Three equal gears in a row carry a robot's twist drive past its bend joint. This one sits on the shaft at each end of the row. Heights are from the end face of the shaft's outer bearing.

- Middle gear: 28 teeth, module 2, 20°, from 3 to 19; centres 56 mm apart.
- Shaft: 20.01 mm, ends at 18.5, with a 6 mm key and an M6 thread for an end screw and washer.
- Bearing: its turning inner ring is 27 mm across at the face; the outer ring stands still.
- Fixed screw heads reach up to 5, at 34.7 mm from the axis.
- Peak torque 57.5 N m, about 1,300 rpm, greased.
- Backlash 0.12 mm, shared equally; flanks can't be ground after hardening.
- 800 a year.

Equal gears at 56 mm centres mean 28 teeth of module 2. The tip radius is 30 mm, which passes the fixed screw heads with almost 5 mm to spare.

A 25 mm boss, 3 long, holds the teeth off the bearing and touches only its inner ring. The keyway cuts right through one side of this boss; that does no harm, as it is only a spacer. Over the teeth, more than 12 mm of metal remains outside the keyway.

The gear ends at 19, half a millimetre past the shaft, so that the end washer clamps the gear and not the shaft.

Peak tooth force is 57.5 / 0.028 = 2,050 N, or about 183 MPa at the root over 16 mm of face, which a heat-treated steel would bear. But it presses the flanks together with about 1,000 MPa, and that calls for case-hardened 16MnCr5. It is turned, broached, hobbed with 0.06 mm of thinning, hardened 0.4 mm deep and ground in the 20 mm bore.

The part in FreeCAD (millimetres):

```python
"""Transfer gear. The bearing's end face, from which the brief counts heights, is at z = 94."""

import math
import FreeCAD as App
import Part
from FreeCAD import Vector

KEY_RISE = {6: 2.5, 8: 3, 10: 3}  # DIN 6885: how far a key of that width stands out of its shaft
EDGE = 0.5
TRANSFER_THINNED = 0.06
PRESSURE_ANGLE = 20


def polar(radius, angle):
    return Vector(radius * math.cos(math.radians(angle)), radius * math.sin(math.radians(angle)), 0)


def tip(module, count):
    return module * (count + 2)


# module, count, start, end, thinned: what comes off each tooth for play
TRANSFER_TEETH = (2, 28, 97, 113, TRANSFER_THINNED)
SHANK = 20
SLEEVE_TOP = 94
KEY = 6


def turned(contour, angle):
    """Revolves a contour of (radius, z), starting at that angle."""
    points = [Vector(r, 0, z) for r, z in contour]
    section = Part.Face(Part.makePolygon(points + points[:1]))
    section.rotate(Vector(0, 0, 0), Vector(0, 0, 1), angle)
    return section.revolve(Vector(0, 0, 0), Vector(0, 0, 1), 360)


def half_tooth(module, count, radius, backlash):
    """Half the angle that an involute tooth spans at that radius."""
    pitch_radius, pressure = module * count / 2, math.radians(PRESSURE_ANGLE)
    roll = math.acos(min(1, pitch_radius * math.cos(pressure) / radius))
    return math.degrees((math.pi * module / 2 - backlash) / (2 * pitch_radius) + math.tan(pressure) - pressure - math.tan(roll) + roll)


def flanks(module, count, thinned):
    """Three points on each flank of a gear."""
    radii = [module * (count / 2 + height) for height in (-1.25, 0, 1.02)]
    angles = [half_tooth(module, count, radius, thinned) for radius in radii]
    return [[polar(radius, 360 * k / count + side * angle) for radius, angle in zip(radii, angles)][::-side] for k in range(count) for side in (-1, 1)]


def hobbed(blank, teeth):
    module, count, start, end, thinned = teeth
    bends = flanks(module, count, thinned)
    edges = []
    for here, following in zip(bends, bends[1:] + bends[:1]):
        edges.append(Part.Arc(*here).toShape())
        edges.append(Part.LineSegment(here[-1], following[0]).toShape())
    profile = Part.Face(Part.Wire(edges))
    profile.translate(Vector(0, 0, start))
    gaps = Part.makeCylinder(tip(module, count) / 2 + 1, end - start, Vector(0, 0, start))
    gaps = gaps.cut(profile.extrude(Vector(0, 0, end - start)))
    return blank.cut(gaps)


def keyway_top(shaft, key):
    return shaft / 2 + KEY_RISE[key] + 0.3


def keyway(shaft, key, start, end):
    return Part.makeBox(keyway_top(shaft, key), key, end - start, Vector(0, -key / 2, start))


module, count, start, end, thinned = TRANSFER_TEETH
sleeve, outside, bore = 25 / 2, tip(module, count) / 2, SHANK / 2

# The seam lies between two teeth and within the keyway, so no finished face is split by it
gear = turned([
    (sleeve - EDGE, SLEEVE_TOP),
    (sleeve, SLEEVE_TOP + EDGE),
    (sleeve, start),
    (outside - EDGE, start),
    (outside, start + EDGE),
    (outside, end - EDGE),
    (outside - EDGE, end),
    (bore + EDGE, end),
    (bore, end - EDGE),
    (bore, SLEEVE_TOP + EDGE),
    (bore + EDGE, SLEEVE_TOP),
], 180 / count)
gear = gear.cut(keyway(SHANK, KEY, SLEEVE_TOP, end))
gear = hobbed(gear, TRANSFER_TEETH)

result = gear.removeSplitter()
Part.show(result)
```
